After a label is pressed on a pallet, a small scanner that moves with the applicator's pad reads it back. The cradle holds this scanner under a steel shelf at the pad's lower edge.

Datum: a point O on the shelf's underside; x toward the pallet, z up.
- The shelf is 3 mm thick and reaches forward to x = 23.6, with 3.4 mm holes at x = -20, y = ±14.
- The scanner is 28 deep, 34 wide and 20 high, and weighs 45 g. It has two M3 threads in its -y side at mid-height, 8 mm behind and 4 mm ahead of its middle. A 4 mm lead leaves its back.
- At the moment of reading, the label's middle is at x = 197, z = 113.
- The pad's face is at x = 31.6, and nothing may stand beyond it. When parked, a fixed frame lies behind x = -45.
- 100 a year, indoors.

The scanner's aim decides the shape. With its middle at x = 8, z = -19, the label's middle lies 189 mm ahead and 132 mm up. That is atan(132/189) = 35 degrees, so the pocket is tilted by 35 degrees.

A tilted pocket in a small block is awkward to mill and trivial to print, and 100 a year doesn't pay for a mould. I print it in PA12 powder.

The block is 54 x 44 x 38 mm. Its front, at x = 27, stays 4.6 mm behind the pad's face, and its back clears the parked frame by 18 mm. The pocket is 34.6 x 20.6 mm, which leaves 0.6 mm of play for printed walls, and is open forward and up, so the scanner slides in along its line of sight. It goes in before the cradle is screwed to the shelf, and comes out only with the cradle off: on its way its upper edge rises through the block's top at x = 18, where the shelf would stop it. Two screws through the 5 mm side wall pull it against that wall.

The lead leaves by a 7 mm hole in the back. Two 2.3 mm holes, 12 mm deep, let 2.9 mm tapping screws cut their own thread from the shelf.

The model, in CadQuery:

```python
"""Scanner cradle."""

import cadquery as cq

CLEARANCE = {2.5: 2.9, 3: 3.4, 4: 4.5, 5: 5.5, 6: 6.6, 8: 9, 10: 11}  # ISO 273, medium
SCANNER, CRADLE_SIZE = (122, -45), (54, 44, 38)
SCANNER_SIZE, SCANNER_AT, SCANNER_TILT, SCANNER_FIXING = (28, 34, 20), (8, -19), 35, (-8, 4)
SCANNER_SCREWS = [(SCANNER[0] - 20, SCANNER[1] + side * 14) for side in (-1, 1)]
SCANNER_SIDE_SCREWS = [(x, 0) for x in SCANNER_FIXING]

length, width, height = CRADLE_SIZE
deep, wide, high = SCANNER_SIZE


def seated(tool):
    """Into the seat in the cradle; the scanner looks along its x."""
    return tool.rotate((0, 0, 0), (0, 1, 0), -SCANNER_TILT).translate((SCANNER_AT[0], 0, SCANNER_AT[1]))


pocket = (  # open toward the pallet
    cq.Workplane("XY")
    .box(length, wide + 0.6, high + 0.6, centered=(False, False, True))
    .translate((-deep / 2 - 0.3, -wide / 2, 0))
)
side_holes = (
    cq.Workplane("XZ", origin=(0, -width / 2, 0))
    .pushPoints(SCANNER_SIDE_SCREWS)
    .circle(CLEARANCE[3] / 2)
    .extrude(-(width - wide) / 2)
)
lead_hole = cq.Workplane("YZ", origin=(-length / 2, 0, -27)).circle(7 / 2).extrude(length / 2)  # for the lead
screw_holes = (
    cq.Workplane("XY")
    .pushPoints([(x - SCANNER[0], y - SCANNER[1]) for x, y in SCANNER_SCREWS])
    .circle(2.3 / 2)
    .extrude(-12)
)

cradle = (
    cq.Workplane("XY")
    .rect(length, width)
    .extrude(-height)
    .edges("|Z")
    .fillet(4)
    .cut(seated(pocket))
    .cut(seated(side_holes))
    .cut(lead_hole)
    .cut(screw_holes)
)

result = cradle
```
